Design the pin that locks a robot joint when the current is off. Heights are from its tip in the locked position, where it rests on a plate. A wheel's prongs strike it between 0.3 and 1.8 mm, with 66 N sideways once the clutch slips. A brass guide with a 4.0 mm bore holds it from 2.2 to 6.6 mm.

A solenoid plunger pulls it up 2.2 mm. The plunger is 4 mm thick, its end stands at 7.6 mm, and it has a slot 1.2 mm wide and 4 mm deep with a 1.5 mm cross pin at 9.8 mm. The plunger won't be exactly in line with the guide. It weighs 2.15 g, and its spring pushes with 0.82 N. Together they must move 0.5 mm in 2 ms, or the wheel throws the pin back. Quantity: 1,200 a year.

Speed sets the weight. 0.82 N moves 0.5 mm in 2 ms only if the moving mass is under 0.82 x 0.002² / (2 x 0.0005) = 3.3 g. With the plunger and cross pin taken off, about 1.1 g is left. A plain steel pin 3.9 mm thick and 11.4 mm long would use up all of that, at 1.07 g; with its tongue milled it weighs 0.8 g.

It is turned from C45, then hardened and ground, because the prongs strike it and it slides in the guide with 0.1 mm of play. Strength isn't the issue: 66 N about 1.2 mm below the guide bends it to 13 MPa.

Above 7.4 mm it is milled to a tongue 1.0 mm thick, which hangs in the 1.2 mm slot on a 1.6 mm hole. That play lets the guide alone line the pin up, so a crooked plunger doesn't jam it. The tongue ends 0.2 mm short of the slot's bottom. The tip has only a 0.15 mm chamfer, which keeps its side full where the prongs strike.

The model, in CadQuery:

```python
"""Brake pin. Its tongue hangs in the plunger's slot with play, so that the guide alone lines it up.

The tip is at z = 0 and the pin runs toward -z, so heights above the tip are negative here."""

import cadquery as cq

SOLENOID_Z = -17.6
PLUNGER_D = 4
PLUNGER_OUT = 7.8
PLUNGER_SLOT = (1.2, 4)
EYE_D = 1.5
EYE_Z = 5.6
BRAKE_PIN_D = 3.9
BRAKE_STROKE = 2.2

PIN_EYE = SOLENOID_Z + EYE_Z + BRAKE_STROKE  # from the brake pin's tip
PIN_SHOULDER = PIN_EYE + PLUNGER_OUT - EYE_Z + 0.2
PIN_TONGUE = PLUNGER_SLOT[0] - 0.2

end = PIN_EYE - 1.6

pin = (
    cq.Workplane("XY")
    .circle(BRAKE_PIN_D / 2)
    .extrude(end)
    .edges("<Z")
    .chamfer(0.5)
    .edges(">Z")
    .chamfer(0.15)
)

flats = (
    cq.Workplane("XY", origin=(0, 0, PIN_SHOULDER))
    .rarray(1, PIN_TONGUE + PLUNGER_D, 1, 2)
    .rect(2 * PLUNGER_D, PLUNGER_D)
    .extrude(-PLUNGER_OUT)
)

eye = (
    cq.Workplane("XZ", origin=(0, 0, PIN_EYE))
    .circle((EYE_D + 0.1) / 2)
    .extrude(PIN_TONGUE, both=True)
)

result = pin.cut(flats).cut(eye)
```
